The brush deck of a floor robot hangs on two stubs that lie in open-topped saddles on the chassis. One cap over each saddle keeps its stub from jumping out.

Dimensions are from the cap's own screw:
- The screw is a 2.9 mm thread-forming screw in a boss, whose top is level with the saddle's.
- The stub, 4.9 mm in diameter, has its axis 9 mm behind the screw. Its top lies 0.2 mm below the saddle's top.
- The saddle is a rib 3 mm thick. It lies 1.7 to 4.7 mm to one side of the screw and runs from 3.8 to 14.2 mm behind it. On the other side of the robot the arrangement is mirrored.
- The deck's arm, which carries the stub, moves beside the saddle on the side away from the screw. Its face is 5 mm from the screw's centreline, and it stands 1.35 mm above the saddle's top.
- The stub turns 8.5 degrees in all as the deck floats, and must stay free.
- If the robot is set down on an edge, the stub pushes up with about 9 N.

Fitted from above; 200,000 a year.

The stub needs only a flat lid, so the cap is a plate of 9.4 × 18.7 mm, 2.4 mm thick, with one 3.4 mm hole, and three small lugs that keep it square. It is injection moulded in acetal, which lets the steadily rocking stub rub without grease.

The plate is symmetrical about the screw's centreline, 4.7 mm to each side. One piece therefore covers the saddle on either side of the robot. It runs back 14.2 mm, to the saddle's far end, and 4.5 mm forward as a heel.

The upward push works on a 9 mm lever: 9 N × 9 mm = 81 N mm. Across the hole 6 mm of width remains, with a section modulus of 6 × 2.4² / 6 = 5.8 mm³. The stress is 14 MPa, well within acetal's strength.

Between the lugs the underside is flat. It lands on boss and saddle together, so tightening the screw can't pinch the stub, which keeps its 0.2 mm. The corners are rounded by 2 mm.

One screw alone doesn't keep a plain plate square while it is tightened. The deck's arm is only 0.3 mm from the plate's edge, so a turn of about 1.4 degrees makes them rub, and the deck no longer floats freely. The plate therefore has a lug underneath: 3.2 mm wide on the centreline, 1.5 mm deep, from 12 to 14.2 mm behind the screw. The lug passes the saddle's side with 0.1 mm to spare, clears the stub, and stops the turn toward the arm after 0.4 degrees, on either side of the robot. The edge is then still 0.2 mm from the arm, or 0.1 mm if the hole's play round the screw is used up as well.

On one side of the robot the tightening screw drags the plate toward the arm; on the other it drags it away, and can swing it off the stub. The plate therefore also has a lug under each long edge: 1 mm wide, 1.5 mm deep, from level with the screw to 3.6 mm behind it. These two clear the 6.8 mm boss by 0.3 mm. The one ahead of the saddle meets the saddle's front end after a turn of about 2.5 degrees, which leaves the stub covered. With the hole's play it is about 6 degrees, and the plate still covers the stub across two thirds of the saddle.

The model, in CadQuery:

```python
"""Pivot cap. About its screw."""

import cadquery as cq

WALL = 2.4
BIG_HOLE = 3.4
BRUSH_Y = 22
DECK_PIVOT = -56
SADDLE_X, CAP_SCREW = 51.6, (56.3, -43)
LUG = 1.5  # depth of the lugs that keep the plate square

DECK_PIVOT_Y = BRUSH_Y + DECK_PIVOT

side = CAP_SCREW[0] - SADDLE_X
end = DECK_PIVOT_Y + 5.2 - CAP_SCREW[1]

cap = (
    cq.Workplane("XY", origin=(0, -4.5, 0))
    .box(2 * side, end + 4.5, WALL, centered=(True, False, False))
    .edges("|Z")
    .fillet(2)
)
cap = cap.cut(cq.Workplane("XY").circle(BIG_HOLE / 2).extrude(WALL))

# beside the saddle: stops a turn toward the deck's arm
cap = cap.union(
    cq.Workplane("XY").center(0, (12 + end) / 2).rect(3.2, end - 12).extrude(-LUG)
)

# ahead of the saddle, on either side of the robot: stops a turn away from the arm
cap = cap.union(
    cq.Workplane("XY")
    .pushPoints([(s * (3.7 + side) / 2, 1.8) for s in (1, -1)])
    .rect(side - 3.7, 3.6)
    .extrude(-LUG)
)

result = cap
```
